A back-worn electronics pack sends its data by radio, and the radio needs a housing on top of the pack.

The pack's top is a flat face 25 mm deep. From its middle, x runs to the wearer's right, y up, and z rearward from the face's front edge. It has M3 threads at x = -47 and 47, z 13.5. A battery case stands behind, from z 28.3, 46 mm to either side and 27.5 mm high.

Inside goes a radio module of 30 (x) x 32 (y) x 9 mm. Its threaded aerial jack, 6.35 mm, points to the right, 4 mm below the module's upper end. Data arrives by a round panel socket on the left: a 12.2 mm hole, 10 mm deep behind the panel. Supply arrives by a lead with a moulded elbow, 8.5 mm across, which snaps into a 6 mm hole in a 2 mm wall at the rear.

Radio waves must pass. Expect knocks on the aerial, indoor air, and ten boxes a year.

The aerial stands outside the box, so even a metal one would let its waves out. But milling so deep and narrow a box costs more than printing it, and ten a year don't pay for a mould, so the box is printed in PA12 with 2 mm walls.

It is 62 mm wide, 43 high and 21 deep, and open only at the foot. Module and socket go in from there, and the pack's top then closes it. Inside, 58 mm of width takes the 30 mm module and the socket's 10 mm with room for the leads between them.

The aerial's hole, 6.5 mm, is 35 mm above the foot, which leaves the module 2 mm under the roof. The socket's hole is opposite, 31 mm up. The elbow's hole is in the rear wall, 37 mm up: there the elbow passes above the battery case, where lower down it would hit it.

A knock on the aerial tips the box, so its feet spread to the threads at 47 mm either side. They are 6 mm thick and 13 mm wide, and run into the walls.

The part in build123d (millimetres):

```python
"""Radio box. x, y and z run as in the brief, but the pack's top lies at y = 105."""

from build123d import *

DOWN = (Align.CENTER, Align.CENTER, Align.MAX)
CLEAR_M3 = 3.4
WALL = 2
TRAY = [(101, 10, 6), (78, 105, 14)]
TRAY_TOP = TRAY[1][1]
RADIO_BOX, RADIO_Z, RADIO_FOOT, RADIO_PORT = (62, 43, 21), 13.5, 47, 136
ELBOW_AT = (-11, 142)
ELBOW_HOLE = 6
GX_HOLE = 12.2  # GX12 panel socket
FOOT_T, FOOT_W, SMA_HOLE = 6, 13, 6.5

width, height, depth = RADIO_BOX
with BuildPart() as box:
    with Locations((0, TRAY_TOP, RADIO_Z)):
        Box(width, height, depth, align=(Align.CENTER, Align.MIN, Align.CENTER))
    fillet(box.faces().sort_by(Axis.Y)[-1].edges(), 1.5)
    with BuildSketch(Plane.XZ.offset(-TRAY_TOP)):
        with Locations((0, RADIO_Z)):
            SlotCenterToCenter(2 * RADIO_FOOT, FOOT_W)
            with GridLocations(2 * RADIO_FOOT, 0, 2, 1):
                Circle(CLEAR_M3 / 2, mode=Mode.SUBTRACT)
    extrude(amount=-FOOT_T)
    with Locations((0, TRAY_TOP, RADIO_Z)):
        Box(width - 2 * WALL, height - WALL, depth - 2 * WALL, align=(Align.CENTER, Align.MIN, Align.CENTER), mode=Mode.SUBTRACT)
    for side, d, rise in ((-1, GX_HOLE, 0), (1, SMA_HOLE, 4)):
        with Locations((side * width / 2, RADIO_PORT + rise, RADIO_Z)):
            Cylinder(d / 2, 3 * WALL, rotation=(0, 90, 0), mode=Mode.SUBTRACT)
    with Locations((*ELBOW_AT, RADIO_Z + depth / 2)):
        Cylinder(ELBOW_HOLE / 2, WALL, align=DOWN, mode=Mode.SUBTRACT)

result = box.part
```
